- Soft gripping end of a prosthetic index or little finger.
- Datum: the tip joint's axis; x runs to the fingertip.
- It sits on a metal core: a collar 10.5 mm across ending at x = 16.8, then a 6 mm pin that tapers to 3.6 mm and ends at x = 30.8. A 2 mm hole crosses the pin at x = 23.8.
- Behind the collar, the finger is round and 10.8 mm across.
- Pinches with 11 N against the thumb, and may be pulled or twisted by what it holds.
- The finger should end no more than 36 mm from the axis and look like one.
- Skin contact, sweat, daily wear. 400 a year.

Grip on small things comes from a pad that yields, so the tip is silicone, pressed directly over the primed core. Bonding alone could peel at the edge under a pull; rubber that flows through the 2 mm cross hole locks it on as well.

It starts in front of the collar at the finger's own 10.8 mm, so the outline runs on, and gives 2.4 mm of rubber round the pin. At the end it reaches 3.5 mm past the core, to x = 34.3, so the point stays soft. The pad side rises toward the end, as on a real fingertip, and brings the contact near the nail's edge for picking up flat things. A shallow oval on the back forms the nail.

CAD program (build123d, mm):

```python
"""Short tip."""

from math import cos, pi, sin
from build123d import *

CUT = Mode.SUBTRACT
NOSE_END = 16
NOSE_D = 10.8
SHORT_TIP = 34.3
TIP_COLLAR = 0.8
CORE_D, CORE_POINT_D, CORE_TAPER, CORE_PAD, CORE_KEY_D = 6, 3.6, 5, 3.5, 2
SPIGOT = (6, 4)
SPIGOT_DEPTH = 1.5
TIP_NAIL, TIP_NAIL_SIZE = Pos(-4.6, 0, 3.7) * Rot(0, 8, 0), (4.4, 3)  # from the tip's end


def rod(d, a, b, mode=Mode.ADD, d2=None):
    """A cylinder, or a cone, from point a to point b."""
    way = Vector(b) - Vector(a)
    plane = Plane(a, z_dir=way)
    add(Solid.make_cylinder(d / 2, way.length, plane) if d2 is None else Solid.make_cone(d / 2, d2 / 2, way.length, plane), mode=mode)


def outline(corners):
    """A face through corners (u, v) or (u, v, radius)."""
    with BuildSketch() as sketch:
        with BuildLine():
            Polyline([c[:2] for c in corners], close=True)
        make_face()
        for corner in corners:
            if len(corner) > 2:
                fillet(sketch.vertices().sort_by_distance((*corner[:2], 0))[0], corner[2])
    return sketch.face()


def section(x, y0, y1, z0, z1, above, below, mid, count=32):
    points = []
    for k in range(count):
        c, s = cos(2 * pi * (k + 0.5) / count - 0.3), sin(2 * pi * (k + 0.5) / count - 0.3)
        full, high = (above, z1 - mid) if s > 0 else (below, mid - z0)
        r = (abs(c) ** full + abs(s) ** full) ** (-1 / full)
        points.append(Vector(x, (y0 + y1) / 2 + (y1 - y0) / 2 * r * c, mid + high * r * s))
    return Wire([Edge.make_spline(points, periodic=True, parameters=list(range(count + 1)))])


def sculpt(rows, inset=0.0):
    """A smooth solid through the rows, smaller all round by inset."""
    return Solid.make_loft([section(x, y0 + inset, y1 - inset, z0 + inset, z1 - inset, *rest) for x, y0, y1, z0, z1, *rest in rows])


def spigot_section(play=0.0):
    """It keeps the fingertip from turning."""
    with BuildSketch() as sketch:
        SlotOverall(SPIGOT[0] - play, SPIGOT[1] - play)
    return Plane.YZ.offset(NOSE_END) * sketch.face()


TIP_ROOT, SPIGOT_END = NOSE_END + TIP_COLLAR, NOSE_END - SPIGOT_DEPTH + 0.1


def core_profile(end):
    """As (r, x), from its point to the collar's seat."""
    x, r = end - CORE_PAD, NOSE_D / 2 - 0.15
    return [(CORE_POINT_D / 2 - 0.7, x), (CORE_POINT_D / 2, x - 0.7), (CORE_D / 2, x - CORE_TAPER), (CORE_D / 2, TIP_ROOT), (r, TIP_ROOT), (r, NOSE_END)]


def core_key(end):
    """The cross hole that the rubber flows through."""
    return end - CORE_PAD - CORE_TAPER - CORE_KEY_D


def core_body(end):
    with BuildPart() as part:
        revolve(outline([(end - CORE_PAD, 0), *((x, r) for r, x in core_profile(end)), (NOSE_END, 0)]), Axis.X)
        extrude(spigot_section(0.06), NOSE_END - SPIGOT_END, dir=(-1, 0, 0))
        rod(CORE_KEY_D, (core_key(end), -CORE_D, 0), (core_key(end), CORE_D, 0), CUT)
    return part.part


def nail(place, size):
    """Sinks an oval nail."""
    with BuildPart() as dent:
        for rise, flare in ((0, 0), (3, 4)):
            with BuildSketch(Plane(place).offset(rise)):
                Ellipse(size[0] + flare, size[1] + flare)
        loft()
    add(dent.part, mode=CUT)


def tip_skin(end):
    """Round at its root; the pad rises to the nail's edge."""
    r, run = NOSE_D / 2, end - TIP_ROOT
    rows = [(0, r, -r, r), (0.25, r, -r, r - 0.1), (0.5, r - 0.1, 0.1 - r, r - 0.5), (0.72, 4.8, -4.3, 4.4), (0.89, 3.7, -2.2, 3.9), (0.975, 2.2, -0.1, 3.3), (1, 0.7, 1.3, 2.3)]
    with BuildPart() as part:
        add(sculpt([(TIP_ROOT + t * run, -half, half, z0, z1, 2 + t * (1 - t) * 3, 2, (z0 + z1) / 2) for t, half, z0, z1 in rows]))
        nail(Pos(end, 0, 0) * TIP_NAIL, TIP_NAIL_SIZE)
    return part.part


end = SHORT_TIP

with BuildPart() as part:
    add(tip_skin(end))
    add(core_body(end), mode=CUT)

result = part.part
```
